This floor carries the steering gear at the stern of an 8 m workboat, four a year, and lies on two girders 250 mm each side of the centre line and on a frame 120 mm ahead of the rudder axis, between a bulkhead 665 mm ahead of that axis and a transom 275 mm aft. A 90 mm rudder tube passes through it upright; a 50 mm post for the steering ram stands 592 mm ahead and 161 mm to starboard, and two 50 mm stop posts stand 112 mm ahead and aft, 66 mm to starboard. The ram pushes fore and aft with up to 5.5 kN, 95 mm above the girder tops, and a bilge pump 144 mm wide and 115 mm deep, on the centre line of the bulkhead below, must lift out past the floor.

The ram post tries to tip the plate. It stands 73 mm from the bulkhead in a 545 mm span, so most of the moment goes aft: 5,470 × 87 × 0.87 = 414,000 N·mm. The strip of plate beside the access opening is 215 mm wide. At 15 mm thick its modulus is 8,060 mm³, which gives 51 N/mm², below the roughly 65 that 5052 keeps next to a weld.

One thick plate needs no ribs, so it is a single flat laser cutting. It is 540 mm wide and overlaps each girder by 20 mm past its centre, which leaves a ledge for the weld. The tube's hole is 91.5 mm wide. An extruded 90 mm tube can be 0.6 mm over size, and a hole with the 0.2 mm of room of a close fit would then be 0.4 mm too small. The gap, 0.75 mm all round a tube of true size, is filled by the weld bead.

The 400 × 250 mm opening lets the pump out. It is shifted 70 mm to port, which keeps the strip under the ram post 215 mm wide. With the opening on the centre line the strip would be 145 mm wide and the stress 76 N/mm², too much next to a weld. Its corners have 50 mm radii, to keep cracks from starting there.

The model, in build123d:

```python
"""Steering shelf. x runs aft from the bow fender's nose, with the rudder's axis at 7620, and y to starboard; z = 0 is the underside, on the girders."""

from build123d import *

TRANSOM_X = 7895
FRAME_T = 5
HEAVY_T = 15
GAP = 0.1  # fit-up of the welded seams
FIRST_FRAME_X = 900
FRAME_PITCH = 550
FRAME_X = {n: FIRST_FRAME_X + FRAME_PITCH * (n - 1) for n in range(1, 14)}
GIRDER_Y = 250
RUDDER_X = 7620
RUDDER_TUBE_D = 90
TUBE_ROOM = 1.5  # an extruded tube can be 0.6 over size; the weld bead fills the gap


def both_beams(half):
    """A symmetric outline in plan, from the points to starboard."""
    return [*half, *[(u, -v) for u, v in reversed(half) if v]]


def outline(points, mode=Mode.ADD):
    """A polygon in the open sketch, whichever way round its points run."""
    area = sum(a[0] * b[1] - b[0] * a[1] for a, b in zip(points, [*points[1:], points[0]]))
    return Polygon(*(points if area > 0 else points[::-1]), align=None, mode=mode)


def holes(places, d):
    with Locations(*places):
        Circle(d / 2, mode=Mode.SUBTRACT)


with BuildPart() as shelf:
    with BuildSketch():
        outline(both_beams([(x, GIRDER_Y + 20) for x in (FRAME_X[12] + FRAME_T + GAP, TRANSOM_X - GAP)]))
        holes([(RUDDER_X, 0)], RUDDER_TUBE_D + TUBE_ROOM)
        with Locations(((FRAME_X[12] + FRAME_X[13]) / 2, -70)):
            RectangleRounded(400, 250, 50, mode=Mode.SUBTRACT)
    extrude(amount=HEAVY_T)

result = shelf.part
```
